Design a right-hand propeller for a ducted thruster on a pool drone. It pushes ahead most of the time but must also work in reverse.

Depths are from the duct's front plane. The duct is 30 mm long with a 66 mm bore. The shaft is 4.94 mm across and ends in a shoulder at 10 mm, on which a lock nut clamps a 9 mm washer. A cross pin, 2 mm across and 12 mm long, sits at 24.5 mm. The bulkhead behind starts at 28 mm and is 19 mm across at its front. The propeller slides on from the front over the pin, and a student must be able to change it.

Aim for about 7.5 N at 2,570 rpm, with no more than 0.085 N m in the water. The motor can peak at 0.28 N m, and the blades must stand 18 N of thrust. Four a year.

Reverse running settles the blade section. I use plain ellipses, which are the same from both edges. There are three blades, 63 mm across, which leaves 1.5 mm to the duct. At a pitch of 56 mm, 2,570 rpm advances 2.4 m/s. I expect the thrust asked for; that and the 18 N on the blades have to be tested.

Four a year suit sintered PA12. The bore is reamed to 5 mm and the blades are tumbled smooth. They thin from about 3 mm at the hub to 1.5 mm at the tip.

The hub widens from 12 to 17 mm, close to the bulkhead's 19, and stops 1 mm ahead of it. A slot, open to the rear, drops over the pin, and its closed ends keep the pin from working out. At peak torque the pin presses with about 33 N on 7 mm² at each end, or 4.7 MPa. A recess in front centres the washer and leaves 0.2 mm of end play, so the nut never squeezes the nylon.

CAD program (CadQuery, mm):

```python
"""Right-hand propeller."""

import math
import cadquery as cq

DUCT_BORE = 66
DUCT_L = 30
PROP_D, PROP_PITCH, BLADES = DUCT_BORE - 3, 56, 3  # blade count and pitch
PROP_FRONT, PROP_REAR, PROP_BLADE_Z = -9.4, -27, -18
PROP_HUB_FRONT_D, PROP_HUB_REAR_D, PROP_BORE = 12, 17, 5
PROP_SEAT_END = -10
PROP_PLAY = 0.2  # between washer and pin
BLADE_ROWS = [(4.5, 11, 3.2), (9, 14, 2.9), (14, 19, 2.5), (19, 23, 2.2), (24, 24, 1.9), (28, 21, 1.7), (32, 13, 1.5)]  # radius, chord, thickness
PIN_D, PIN_L, PIN_Z = 2, 12, -24.5
WASHER_D = 9


def half_section(*points):
    """A closed outline of (radius, z) points, to revolve about z."""
    return cq.Workplane("XZ").polyline(points).close()


hand = 1

sections = [
    cq.Workplane("YZ", origin=(radius, 0, PROP_BLADE_Z))
    .ellipse(chord / 2, thickness / 2, rotation_angle=hand * math.degrees(math.atan(PROP_PITCH / (2 * math.pi * radius))))
    .val()
    for radius, chord, thickness in BLADE_ROWS
]
disc = cq.Workplane("XY").circle(PROP_D / 2).extrude(-DUCT_L).rotate((0, 0, 0), (0, 0, 1), 180)
blade = cq.Workplane(obj=cq.Solid.makeLoft(sections)).intersect(disc)

propeller = half_section(
    (0, PROP_FRONT),
    (PROP_HUB_FRONT_D / 2, PROP_FRONT),
    (PROP_HUB_FRONT_D / 2 + 1, PROP_FRONT - 3),
    (PROP_HUB_REAR_D / 2, PROP_REAR),
    (0, PROP_REAR),
).revolve(360, (0, 0, 0), (0, 1, 0))
for i in range(BLADES):
    propeller = propeller.union(blade.rotate((0, 0, 0), (0, 0, 1), 60 + i * 360 / BLADES))
propeller = (
    propeller.faces(">Z")
    .workplane(origin=(0, 0, PROP_FRONT))
    .cboreHole(PROP_BORE, WASHER_D + 0.2, PROP_FRONT - PROP_SEAT_END + PROP_PLAY)  # centres the washer
)
slot = (  # slot for the drive pin
    cq.Workplane("YZ", origin=(0, 0, PROP_REAR))
    .slot2D(2 * (PIN_Z - PROP_REAR) + PIN_D, PIN_D + 0.2, 90)
    .extrude(PIN_L / 2 + 0.4, both=True)
)
propeller = propeller.cut(slot)

result = propeller
```
